Design the left side of a bedside table's drawer. It links the drawer front to the back, holds one edge of the floor panel and rides on a ball slide.

Sizes are from the lower front corner, back and up.

- 355 mm long and 120 mm high, including 1 mm edging on top.
- Front: two cam connector bolts reach 34 mm into the side at mid-thickness, 28 and 92 mm up. Their cams are 15 mm across and 12 mm deep, with the bolt axis 7.5 mm below the face. A hard tug puts about 240 N on the upper one.
- Slide on the outer face: 3.5 x 12 mm screws 37, 53 and 245 mm back, 60 mm up.
- Back panel, 15 mm thick, between the sides at the rear end: two 3.5 x 40 mm countersunk screws, 347.5 mm back, 36 and 92 mm up.
- Floor panel: 4 mm thick, centred about 14 mm up, entering the inner face by 5.5 mm.
- The drawer holds 10 kg, in a dry room.
- 2,000 a year.

Bores from one face and a groove from the other compete for the thickness. In 15 mm faced MDF the 12 mm cam bore and the 6 mm groove would meet if they overlapped in height. With the groove 14 mm up, 4.25 mm of board remains between it and the lower bore.

The cams are in the outer face, so the inside of the drawer stays smooth. An 8 mm hole runs 30 mm in from the front edge to each bore for its bolt.

The groove is 4.5 mm wide for the 4 mm floor and runs the full length, so the floor can slide in from the front. Slide screws get 2.5 mm pilots, 12 mm deep, which do not break through. The back's screws have 4 mm countersunk holes, so their heads lie flush with the outer face.

The panel is sawn to 119 mm high, leaving 1 mm for the edging, and the holes in its front edge are bored in a jig.

The part in CadQuery (millimetres):

```python
"""Left drawer side. Origin: on the front edge of the outer face, 60 mm above the lower corner; x runs forward, z up."""

import cadquery as cq

BOARD, BAND = 15, 1
OVERHANG = 18  # of the table top, past the cabinet's front edge
CAM_D, CAM_DEEP, CAM_REACH = 15, 12, 34
BOLT_HOLE, BOLT_HOLE_DEEP = 8, CAM_REACH - 4  # from the edge into the cam's bore
SCREW_HEAD = 7
SCREW_HOLE = 4
PILOT = 2.5
FACE_DEEP = 12
SETBACK = 2
INNER_HOLES, LEVEL_SLOTS, UPRIGHT_SLOTS = (57.5, 153.5, 240), (32, 128), (48, 144)
INNER_SCREWS = (LEVEL_SLOTS[0], UPRIGHT_SLOTS[0], INNER_HOLES[-1])
DRAWER_L, DRAWER_H = 355, 120
SHUT_GAP = OVERHANG - BOARD
DRAWER_CAM_Z = (-32, 32)
DRAWER_BACK_X, DRAWER_SCREW_Z = BOARD / 2 - DRAWER_L, (-24, 32)
BASE_Z = -46
GROOVE_W = 4.5
GROOVE_DEEP = 6

groove = cq.Workplane(origin=(-DRAWER_L / 2, BOARD - GROOVE_DEEP / 2, BASE_Z)).box(
    DRAWER_L, GROOVE_DEEP, GROOVE_W
)

result = (
    cq.Workplane(origin=(-DRAWER_L / 2, BOARD / 2, -BAND / 2))
    .box(DRAWER_L, BOARD, DRAWER_H - BAND)
    .cut(groove)
    .copyWorkplane(cq.Workplane("XZ"))
    .pushPoints([(-CAM_REACH, z) for z in DRAWER_CAM_Z])
    .hole(CAM_D, CAM_DEEP)
    .pushPoints([(-SHUT_GAP - SETBACK - x, 0) for x in INNER_SCREWS])
    .hole(PILOT, FACE_DEEP)
    .pushPoints([(DRAWER_BACK_X, z) for z in DRAWER_SCREW_Z])
    .cskHole(SCREW_HOLE, SCREW_HEAD, 90)
    .copyWorkplane(cq.Workplane("YZ"))
    .pushPoints([(BOARD / 2, z) for z in DRAWER_CAM_Z])
    .hole(BOLT_HOLE, BOLT_HOLE_DEEP)
)
```
